Inside a toy robot's chest, a lithium pouch cell lies against a flat plastic floor. Your piece encloses it, and also clamps that floor plate, which holds the loudspeaker behind it.

Datum: the floor's face, at the middle of the cell.
- Cell: 25 wide, 37 high, 7 mm thick, 14 g. It may swell by 1 mm. A 2.5 mm foam pad goes in front of it.
- Its two wires, 1.2 mm thick, leave at the middle of the top.
- Floor plate: 28.4 × 40.4 mm round the cell, with an ear 7.4 mm wide round each boss that reaches 22.4 mm from the middle.
- Two 4.6 mm bosses, 18.7 mm to either side, pass through the plate and end 2.4 mm ahead of the floor. They take 2.3 × 6 mm screws.
- Other wires lie 10.8 mm ahead of the floor, and the waist's top is 20.8 mm below the middle.

Screw force must never reach the cell. Nothing sharp may touch the pouch. Yearly need: 200,000.

A pouch cell must be held softly and have room to grow, so the piece is a cup, moulded in ABS with 1.2 mm walls.

The pocket is 8.8 mm deep. The 7 mm cell squeezes the 2.5 mm pad to 1.8 mm, and 1 mm of swelling still leaves 0.8 mm of foam. At the rim the pocket gives the cell 0.6 mm all round. Its floor is rounded into the walls. The notch for the leads lies about 0.6 mm from the pouch, and a drop can push the cell against it, where square edges could cut the foil. So its inner edges have a radius of 0.5 mm.

The screw force goes round the cell. Two ears have sockets that slip over the bosses, and a 1.6 mm web in each bears on the boss's tip. The rim meets the floor plate and keeps it down.

Overall depth is 10.0 mm, 0.8 mm short of the wires ahead. The lower wall stops 0.5 mm above the waist. A notch 7 mm wide in the top lets the leads out, and it leans by 3° so that the tool's halves close without rubbing.

The part in CadQuery (millimetres):

```python
"""Cell cover. A cup round the cell. Its rim presses the speaker clamp; its screws load neither cell nor magnet.
The datum, on the floor's face at the middle of the cell, lies at (0, 16.4, 192.7) here; ahead is -y and up is +z."""

import math
import cadquery as cq

LEFT = 1
RIGHT = -1
SIDES = (LEFT, RIGHT)
WALL = 1.6
PIN_DRAFT = 0.6
SHUT_OFF = 3
THIN_COVE = 0.6
CLEAR_R = 1.3
BOSS_R = 2.3
CELL_SIZE, CELL_AT, CELL_ROOM, CASE_WALL = (25, 7, 37), (0, 192.7), 0.5, 1.2
CELL_FLOOR = 16.4
CELL_POCKET = 8.8
COVER_SCREWS, COVER_SEAT, COVER_EAR_R = [(side * 18.7, CELL_AT[1]) for side in SIDES], 14, 3.7


def tan(degrees):
    return math.tan(math.radians(degrees))


def slab(at, size, radius, start, end, draft=PIN_DRAFT):
    """A drafted extrusion. The outline holds at start and shrinks toward end."""
    outline = cq.Sketch().rect(*size)
    if radius:
        outline = outline.vertices().fillet(radius)
    return cq.Workplane("XZ", origin=(at[0], start, at[1])).placeSketch(outline).extrude(start - end, taper=draft)


def peg(at, radius, start, end, draft=PIN_DRAFT):
    """A round pin or hole. The radius holds at start and grows toward end."""
    length = abs(end - start)
    return cq.Solid.makeCone(
        radius, radius + length * tan(draft), length, cq.Vector(at[0], start, at[1]), cq.Vector(0, end - start, 0)
    )


def cell_slab(wall, start, end):
    width, height = [size + 2 * (CELL_ROOM + wall) for size in CELL_SIZE[::2]]
    return slab(CELL_AT, (width, height), 0.9 + wall, start, end)


def cover_ears(start, end):
    """One bar across the compartment, round the torso's two bosses."""
    width = 2 * (COVER_SCREWS[0][0] + COVER_EAR_R)
    return slab(CELL_AT, (width, 2 * COVER_EAR_R), COVER_EAR_R - 0.2, start, end)


def cell_cover_outside():
    part = cell_slab(CASE_WALL + 0.1, CELL_FLOOR, CELL_FLOOR - CELL_POCKET - CASE_WALL)
    part = part.faces("<Y").edges().fillet(THIN_COVE + CASE_WALL)
    part = part.union(cover_ears(CELL_FLOOR, COVER_SEAT - WALL))
    # where the ears meet the compartment's walls
    wall, low, high = CELL_SIZE[0] / 2 + CELL_ROOM + CASE_WALL + 0.1, CELL_AT[1] - 5, CELL_AT[1] + 5
    left = cq.selectors.BoxSelector((wall - 0.2, 12, low), (wall + 0.1, CELL_FLOOR - 0.1, high))
    right = cq.selectors.BoxSelector((-wall - 0.1, 12, low), (-wall + 0.2, CELL_FLOOR - 0.1, high))
    part = part.edges(left + right).fillet(THIN_COVE)
    for at in COVER_SCREWS:
        part = part.cut(cq.Workplane(obj=peg(at, CLEAR_R, COVER_SEAT + 0.1, COVER_SEAT - 2 * WALL)))
    return part


def cell_cover_hollow():
    top, rim = CELL_AT[1] + CELL_SIZE[2] / 2, CELL_FLOOR + 0.1
    part = cell_slab(0.1, rim, CELL_FLOOR - CELL_POCKET)
    part = part.faces("<Y").edges().fillet(THIN_COVE)
    part = part.union(slab((0, top + 1.5), (7, 5), 0, rim, CELL_FLOOR - CELL_SIZE[1] + 1, draft=SHUT_OFF))  # the lead leaves here
    wall = top + CELL_ROOM + 0.1
    mouth = cq.selectors.BoxSelector((-4, 10, wall - 0.2), (4, CELL_FLOOR - 0.1, wall + 0.1))
    part = part.edges(mouth).fillet(0.5)  # no square edge faces the pouch
    for at in COVER_SCREWS:
        part = part.union(cq.Workplane(obj=peg(at, BOSS_R + 0.12, COVER_SEAT, rim, draft=2)))
    return part


outside = cell_cover_outside()
hollow = cell_cover_hollow()

result = outside.cut(hollow)
```
